On the ground a satellite must be kept switched off by something that people see and take away before flight. It sits on a flat end face with an M2.5 through thread. Under that thread, on the same axis, a switch button has its free top 10 mm below the face; the switch opens after 2 mm of travel and bottoms at 6 mm. The satellite stands on feet 7 mm high beside it, so nothing may rise above 7 mm. Along the narrow direction, the outer side of the wall lies 6 mm from the thread's axis. Handling with gloves is the only load. Two are needed a year.

The tip of a screw can press the button, and the block sets how deep it goes. The tip must end between 12 and 16 mm below the face. A stock M2.5 x 16 cap screw on a seat 2 mm above the face ends at 14 mm: 4 mm of travel, 2 mm clear of either limit.

The block is 18 x 9 mm and 7 mm high, level with the feet. A 5.5 mm counterbore, 5 mm deep, takes the 4.5 mm head and leaves it 2.5 mm below the top. The body sits 0.9 mm off the screw's axis toward the wall and ends 0.6 mm inside its outer side. This leaves only 0.85 mm of metal on the other side of the counterbore, enough for a piece that carries no flight load.

It is milled from 6061-T6 from one side, counterbore included, and anodised red so that nobody forgets it.

The part in FreeCAD (millimetres):

```python
"""Safety block. Remove before flight: its screw presses the switch's button in by 4 mm, and so keeps the satellite switched off."""

import FreeCAD as App
import Part
from FreeCAD import Vector

CLEAR = {1.6: 1.8, 2: 2.4, 2.5: 2.9, 3: 3.4}
BLOCK_W = 18
BLOCK_D = 9
BLOCK_H = 7
BLOCK_SEAT = 2
BLOCK_OFFSET = 0.9
BLOCK_BORE = 5.5  # DIN 974-1 counterbore for M2.5

block = Part.makeBox(BLOCK_W, BLOCK_D, BLOCK_H, Vector(-BLOCK_W / 2, -BLOCK_D / 2 - BLOCK_OFFSET, 0))
block = block.makeFillet(1, [e for e in block.Edges if e.BoundBox.ZLength > BLOCK_H / 2])
block = block.cut(Part.makeCylinder(CLEAR[2.5] / 2, BLOCK_H))
block = block.cut(Part.makeCylinder(BLOCK_BORE / 2, BLOCK_H - BLOCK_SEAT, Vector(0, 0, BLOCK_SEAT)))

result = block
Part.show(result)
```
